A spindle motor is cooled by air drawn along the outside of its stator. The upper half needs a cover that closes the air ducts. Heights and widths are from the motor's axis, lengths from the stator's front end.

- Cooling fins fill the two upper corners and reach 153 mm from the axis, at 45°.
- Steel bars 30 mm wide run along the stator, with flat outer faces 127 mm from the axis. Two lie on top, 62 mm to each side; one lies on each flank, 62 mm up.
- The flank bars have M5 threads at 44 and 141 mm.
- The top bars take eyebolts with 25 mm collars at 87 mm. Lifting loads must not reach the cover.
- The rear bracket begins at 185 mm.
- The motor may be 300 mm wide.
- The shop's deburring trough bends large panels under 2 mm.
- Coolant mist; 3,000 a year.

With fins only in the corners, the duct can be a square with bevelled edges, 258 mm across. A round one over the same fins would pass 300 mm. Such a shape needs only four 45° bends in one sheet, so I laser cut and bend DC01 steel and paint it against the mist.

The sheet is 2 mm thick, the least that comes flat out of the deburring trough. It lies on the bars' faces, and its bevels clear the fins by 2.7 mm, which keeps the air between them. The length of 184.5 mm leaves 0.5 mm before the rear bracket.

Two windows of 30 x 50 mm let the eyebolts' collars bear on the steel bars, so the sheet carries no lifting load. A window is no wider than the bar below it, so the bar all but closes it.

The four screw holes are 6.6 mm for M5 screws. That play takes up the error of four bends.

CAD program (OpenSCAD, mm):

```openscad
// Upper cover.

$fn = 96;

HALF = 129;   // eight-sided: half its width, and where the bevels begin
BEVEL = 94;
LUG = 62;
SHEET = 2;
BEND_R = 2;
COVER_L = 184.5;
COVER_EDGE = 45;
COVER_CORNER = 2.5;
COVER_SCREWS_Z = [44, 141];
COVER_HOLE = 6.6;
EYE_Z = 87;
WINDOW = [30, 50, 2];  // width, height, corner radius
eps = 0.1;

module octagon(inset = 0) {
    a = HALF - inset;
    b = BEVEL - inset * tan(22.5);
    polygon([[a, -b], [a, b], [b, a], [-b, a], [-a, b], [-a, -b], [-b, -a], [b, -a]]);
}

module rounded(r) {
    offset(r = r) offset(delta = -r) children();
}

// Drawn as it lies over the top of the stator.
module lower_cover() {
    difference() {
        intersection() {
            // bent sheet, rounded on the inside of the bends
            translate([0, 0, -1])
                linear_extrude(COVER_L + 2)
                    difference() {
                        octagon();
                        rounded(BEND_R) octagon(SHEET);
                    }
            // side outline, with rounded corners at the lower edges
            rotate([90, 0, 90])
                linear_extrude(3 * HALF, center = true)
                    rounded(COVER_CORNER)
                        translate([COVER_EDGE, 0])
                            square([HALF, COVER_L]);
        }
        for (z = COVER_SCREWS_Z)
            translate([0, LUG, z])
                rotate([0, 90, 0])
                    cylinder(h = 3 * HALF, d = COVER_HOLE, center = true);
    }
}

difference() {
    lower_cover();
    for (x = [-LUG, LUG])
        translate([x, HALF + eps, EYE_Z])
            rotate([90, 0, 0])
                linear_extrude(SHEET + 2 * eps)
                    rounded(WINDOW[2])
                        square([WINDOW[0], WINDOW[1]], center = true);
}
```
